This part closes the rod end of a hydraulic damper and holds its seals; 3,000 are needed a year. Take the barrel's top face as datum. The barrel is threaded M29 x 1 for 7.5 mm down, and from 9.5 mm down has a 26.8 mm bore, with an oil port whose upper edge is 16.4 mm down. A 10 mm chromed rod slides through. It needs a fabric-backed U-cup, 10 x 15 x 3.6 mm, facing the oil, and a wiper, 10 x 16 x 4.5 mm, facing out. A separate gland enters from the oil side: an M18 x 1 thread 5.2 mm long above a flange, then a 15 mm nose ending 10.5 mm above the flange's seat. The rod's eye comes down to 5.8 mm above the datum. Design for oil at 21 MPa.

Oil at 21 MPa on the 26.8 mm bore, less the rod, pushes the guide out with 21 × 486 = 10.2 kN. Behind its chamfer the M29 thread engages over 4.2 mm. Counting half its cylinder as metal, the shear is about 53 MPa, which 7075 carries.

The U-cup's housing is open toward the oil, so the seal slides in unfolded over a tapered lead; a closed groove would force a stiff, fabric-backed seal to be folded. The gland's nose then leaves it 4 mm of length. The wiper's seat opens at the top, with a 2 mm web between the two.

The lower spigot ends 16 mm below the datum, just clear of the port. Its groove leaves 1.65 mm for a 2 mm O-ring cord. The head stands 5 mm high, 0.8 mm below the eye's lowest point, and has flats 19 mm across for a spanner. Spigot, threads and seal housing are turned in one chucking so that they run true, and the piece is hard-anodised.

CAD program (build123d, mm):

```python
"""Rod guide. The seal's housing is open toward the oil, so that the U-cup slides in unfolded, over a 20 degree lead.

The barrel's top face lies at z = 140, and z points out of the barrel, toward the rod's eye.
"""

import math
from typing import NamedTuple
from build123d import *

BORE_D = 26
ROD_D = 10
BARREL_TOP = 140
GUIDE_THREAD = 29
MOUTH = 0.4
GUIDE_D = BORE_D + 2 * MOUTH
GUIDE_END = 124
GUIDE_TOP = 145
GUIDE_HEAD = 21
GUIDE_HOLE = ROD_D + 0.2
ROD_SEAL = (15, 4)
WIPER = (16, 4.5)
GLAND_THREAD = 18
GLAND_SCREWED = 5.2
GLAND_L = 10.5
RING_GROOVE, RING_DEPTH = 2.65, 1.65  # for O-rings of 2 mm cord


def outline(*runs):
    """A closed sketch through corners (x, y), rounded corners (x, y, radius) and lists of points, which are splines."""
    with BuildSketch(mode=Mode.PRIVATE) as sketch:
        with BuildLine():
            for run, following in zip(runs, runs[1:] + runs[:1]):
                if isinstance(run, list):
                    Spline(*run)
                a, b = run[-1] if isinstance(run, list) else run[:2], following[0] if isinstance(following, list) else following[:2]
                if a != b:
                    Line(a, b)
        make_face()
        for x, y, radius in (r for r in runs if isinstance(r, tuple) and len(r) == 3):
            fillet(sketch.vertices().sort_by_distance((x, y, 0))[0], radius)
    face = sketch.sketch.face()
    return face if face.normal_at().Z > 0 else -face


def panel(x0, x1, y0, y1, radius=0):
    return outline(*[(x, y, radius) if radius else (x, y) for x, y in ((x0, y0), (x1, y0), (x1, y1), (x0, y1))])


def along_z(sketch, z0, z1):
    return Solid.extrude(Plane.XY.offset(z0) * sketch, (0, 0, z1 - z0))


def aimed(at, way, x_dir=None):
    """A place whose z axis points along way."""
    return Plane(origin=at, x_dir=x_dir, z_dir=way).location


Z = Vector(0, 0, 1)
SIDES = (-1, 1)
COARSE = {1.6: 0.35, 2: 0.4, 2.5: 0.45, 3: 0.5, 4: 0.7, 5: 0.8, 6: 1, 8: 1.25, 10: 1.5}
POINT = math.tan(math.radians(20)) / 2  # a 140 degree drill's point, in diameters


class Bore(NamedTuple):
    """A hole from its mouth. kind: "drill", "flat" (flat floor), "ream", "bore" (flat floor, to a fit) or "tap"."""
    at: tuple
    way: Vector
    d: float
    depth: float
    kind: str = "drill"
    through: bool = False
    lead: float = 0  # chamfer or countersink at the mouth
    fine: float = 0  # pitch, if not coarse
    cone: float = 90  # the lead's whole angle; 60 lets a seal in
    square: bool = False  # a tapped hole with a flat floor

    @property
    def pitch(self):
        return self.fine or COARSE[self.d]

    @property
    def pilot(self):
        """Diameter and full depth of the drill that goes first."""
        if self.kind == "tap":
            return round(self.d - self.pitch, 2), self.depth + (0 if self.through else 2 * self.pitch)
        return (round(self.d - 0.2, 1), self.depth + (0 if self.through else 1)) if self.kind == "ream" else (self.d, self.depth)


def turned(profile):
    """A solid of revolution about z from (radius, z) corners."""
    return Solid.revolve(Plane.XZ * outline(*profile), 360, Axis.Z)


def drill(bores):
    for b in bores:
        r, (pilot, deep) = b.d / 2, b.pilot
        tip = 0 if b.through or b.square or b.kind in ("flat", "bore") or b.d > 14 else pilot * POINT
        corners = [(0, 0), (r + b.lead, 0), (r, b.lead / math.tan(math.radians(b.cone / 2))), (r, b.depth), (pilot / 2, b.depth), (pilot / 2, deep), (0, deep + tip)]
        add(aimed(b.at, b.way) * turned(list(dict.fromkeys(corners))), mode=Mode.SUBTRACT)


def groove(inner_d, outer_d, z, width):
    add(turned([(inner_d / 2, z), (outer_d / 2, z), (outer_d / 2, z + width), (inner_d / 2, z + width)]), mode=Mode.SUBTRACT)


def stepped(z, *steps):
    """A round body from z upward, in steps (diameter, top, chamfer below, chamfer above)."""
    corners = [(0, z)]
    for d, top, below, over in steps:
        corners += [(d / 2 - below, z), (d / 2, z + below), (d / 2, top - over), (d / 2 - over, top)]
        z = top
    add(turned(list(dict.fromkeys(corners + [(0, z)]))))


GUIDE_RING_Z = GUIDE_END + 1.5
ROD_SEAL_Z = GUIDE_END + GLAND_L
GUIDE_FLATS = 19
GLAND_SEAT = Bore((0, 0, GUIDE_END), Z, GLAND_THREAD, GLAND_SCREWED + 0.3, "tap", fine=1)


def spanner_flats(z0, z1):
    return [along_z(panel(*sorted((s * GUIDE_FLATS / 2, s * 22)), -14, 14), z0, z1) for s in SIDES]


def guide_flats():
    return spanner_flats(BARREL_TOP + 1.7, GUIDE_TOP)


housing = GUIDE_END + GLAND_SEAT.pilot[1]
with BuildPart() as guide:
    stepped(GUIDE_END, (GUIDE_D - 0.05, BARREL_TOP - 6.5, 0.6, 0), (GUIDE_THREAD, BARREL_TOP, 0.7, 0), (31, BARREL_TOP + 1.5, 0, 0.5), (GUIDE_HEAD, GUIDE_TOP, 0, 1.5))
    groove(GUIDE_THREAD - 1.5, GUIDE_THREAD, BARREL_TOP - 1.6, 1.6)
    groove(GUIDE_D - 2 * RING_DEPTH, GUIDE_D, GUIDE_RING_Z, RING_GROOVE)
    drill([Bore((0, 0, GUIDE_END), Z, GUIDE_HOLE, GUIDE_TOP - GUIDE_END, through=True), GLAND_SEAT,
           Bore((0, 0, housing), Z, ROD_SEAL[0], ROD_SEAL_Z + ROD_SEAL[1] - housing, "bore", lead=0.5, cone=40),
           Bore((0, 0, GUIDE_TOP), -Z, *WIPER, "bore", lead=0.3)])
    add(guide_flats(), mode=Mode.SUBTRACT)

result = guide.part
```
